On the flat front wall of a drone's hull, a camera gimbal hangs on soft dampers. Its motor and leads need a housing, and its roll needs a fixed stop.

Datum: roll axis at the wall; x sideways, y up, z out of the wall.

- Wall: M2.5 threads at (±20, ±12). Two locating pads, 1.5 mm high, cover |x| 18.4 to 21.4 and |y| up to 8.5.
- Motor: 35 mm across, reaches z = 29. It may sway 0.5 mm.
- Damped plate behind the motor: within |x| 18 and |y| 20.6.
- Leads climb from the motor into an opening 12 mm wide, its top at y = 42.
- A cup 55 mm across turns in front, its rim at z = 23.5. Two ribs inside it, 2 mm thick, 49° either side of straight down at radius 20 to 26 mm, start at z = 24. Stop them beyond 30° of roll.
- Motor peak: 0.1 N·m.
- 150 a year.

The housing must surround a moving motor without touching it and end short of a turning cup. I make it as a laser-sintered PA12 shell, open at the back, with 2 mm walls.

It is 47 mm wide and reaches from y = −25 to 44.5, so it hides the leads right up to their opening. At 20.5 mm deep it leaves 3 mm to the cup. The motor passes a 40 mm hole with 2.5 mm all round, five times its sway.

Four 6.8 mm bosses take long M2.5 screws. Their heads bear 4.5 mm below the front, clear of the cup. The hull's pads fit against the side walls, between the upper and lower bosses, and locate the shell.

The stop is a lug, 8 × 3.6 mm, on the front face at radius 22.1 mm. It reaches 3 mm past the ribs' ends and meets them at about 35°. They touch its inner corner first, at radius 20.7 mm, where the motor's peak puts 100 / 20.7 = 4.8 N on it.

The part in build123d (millimetres):

```python
"""Nose block."""

from build123d import *

WALL = 2
BOW = (38, -105.5)
NOSE_W, NOSE_FRONT, NOSE_Z, NOSE_SCREWS, NOSE_BOSS, NOSE_GRIP, NOSE_GAP = 47, -126, (98, 167.5), (40, 24), 6.8, 16, 2.5
GIMBAL_AT = (0, -177, 123)
ROLL_MOTOR = (35, 18, 8, 2.5, 9.5, 9.5)
ROLL_LUG = (8, 3.6, 6.5)
ROLL_LUG_R = 22.1
CLEAR = {1.6: 1.8, 2: 2.4, 2.5: 2.9, 3: 3.4}  # clearance holes
CAP_HEAD = {1.6: 3, 2: 3.8, 2.5: 4.5, 3: 5.5}
UP, DOWN = (Align.CENTER, Align.CENTER, Align.MIN), (Align.CENTER, Align.CENTER, Align.MAX)
FLIP = Rot(180, 0, 0)


def grid(w, h):
    return [(x * w / 2, y * h / 2) for x in (-1, 1) for y in (-1, 1)]


def seats(frame, points, z=0, flip=False):
    return [frame * Pos(x, y, z) * (FLIP if flip else Pos()) for x, y in points]


def sunk(places, by, flip=False):
    return [p * Pos(0, 0, -by) * (FLIP if flip else Pos()) for p in places]


def bore(places, d, deep):
    with Locations(*places):
        Cylinder(d / 2, deep, align=DOWN, mode=Mode.SUBTRACT)


def boss(places, d, deep):
    with Locations(*places):
        Cylinder(d / 2, deep, align=DOWN)


def counterbores(places, m, under, over):
    bore(places, CLEAR[m], under)
    bore(sunk(places, -over), CAP_HEAD[m] + 0.4, over)


deep, high, rise = BOW[1] - NOSE_FRONT, NOSE_Z[1] - NOSE_Z[0], sum(NOSE_Z) / 2 - GIMBAL_AT[2]
with BuildPart() as nose:
    with BuildSketch():
        with Locations((0, rise)):
            RectangleRounded(NOSE_W, high, 3.5)
    extrude(amount=deep)
    fillet(nose.edges().group_by(Axis.Z)[-1], 1)
    with BuildSketch():
        with Locations((0, rise)):
            RectangleRounded(NOSE_W - 2 * WALL, high - 2 * WALL, 1.5)
    extrude(amount=deep - WALL, mode=Mode.SUBTRACT)
    boss(seats(Pos(), grid(*NOSE_SCREWS), deep - 1), NOSE_BOSS, deep - 1)
    counterbores(seats(Pos(), grid(*NOSE_SCREWS), NOSE_GRIP), 2.5, NOSE_GRIP, deep - NOSE_GRIP)  # behind the yoke's cup
    bore([Pos(0, 0, deep)], ROLL_MOTOR[0] + 2 * NOSE_GAP, deep)
    with Locations((0, -ROLL_LUG_R, deep)):
        Box(*ROLL_LUG, align=UP)

result = nose.part
```
